This shaft carries the return end of a wire mesh belt. Measure along it from its middle.

Seven toothed wheels with 20.1 bores sit on it at a pitch of 42.86, the outer ones at ±128.6. Each is held by an M5 set screw 19 mm to the positive side of its own middle, and all seven must keep the same tooth position. Two ball bearing inserts with 20 mm bores cover 161.7 to 192.7 on either side. They grip with grub screws at 166.5 and must slide on by hand. The side walls stand at ±195.

The shaft turns at 11 rpm. If the belt jams, it sees about 130 N across its length. Flux film settles on it, and it can't be repainted or greased between the wheels. Quantity: 400 a year.

The bearing bore sets the diameter, 20 mm. Taking the whole 130 N in the middle of a 355 mm span gives 11.5 N m. On a 19 mm round, which allows for the flat, that is about 17 MPa, so strength isn't the question.

Fit and corrosion are. I use ground 303 stainless bar to h7 and leave it unplated, because a coating would spoil the sliding fit in the bearings. 303 also cuts freely.

The bar is faced to 384 long, which leaves 3 mm to each wall, and gets 1 mm chamfers to lead it into the bearings. One flat, 1 deep and 312 long, is milled along it. All seven set screws bear on this flat, so the teeth line up. The last screw reaches 150 and the flat ends at 156, so the bearings still sit on full round bar. The flat is centred, and the shaft can go in either way round.

The model, in FreeCAD:

```python
"""Idler shaft."""

import FreeCAD as App
import Part
from FreeCAD import Vector

SHAFT_D = 20
SHAFT_END, SHAFT_CHAMFER, SHAFT_FLAT_L, SHAFT_FLAT = 192, 1, 312, 1


def belt_shaft(rear_end):
    """Along z, which points to the front; the flat for the wheels' set screws faces +x."""
    bar = Part.makeCylinder(SHAFT_D / 2, rear_end + SHAFT_END, Vector(0, 0, -rear_end))  # ground bar h7, unplated, so that it slides through the bearing inserts
    bar = bar.makeChamfer(SHAFT_CHAMFER, [e for e in bar.Edges if isinstance(e.Curve, Part.Circle)])
    flat = Part.makeBox(
        2 * SHAFT_FLAT,
        SHAFT_D,
        SHAFT_FLAT_L,
        Vector(SHAFT_D / 2 - SHAFT_FLAT, -SHAFT_D / 2, -SHAFT_FLAT_L / 2),
    )
    return bar.cut(flat)


shaft = belt_shaft(SHAFT_END)

result = shaft
Part.show(result)
```
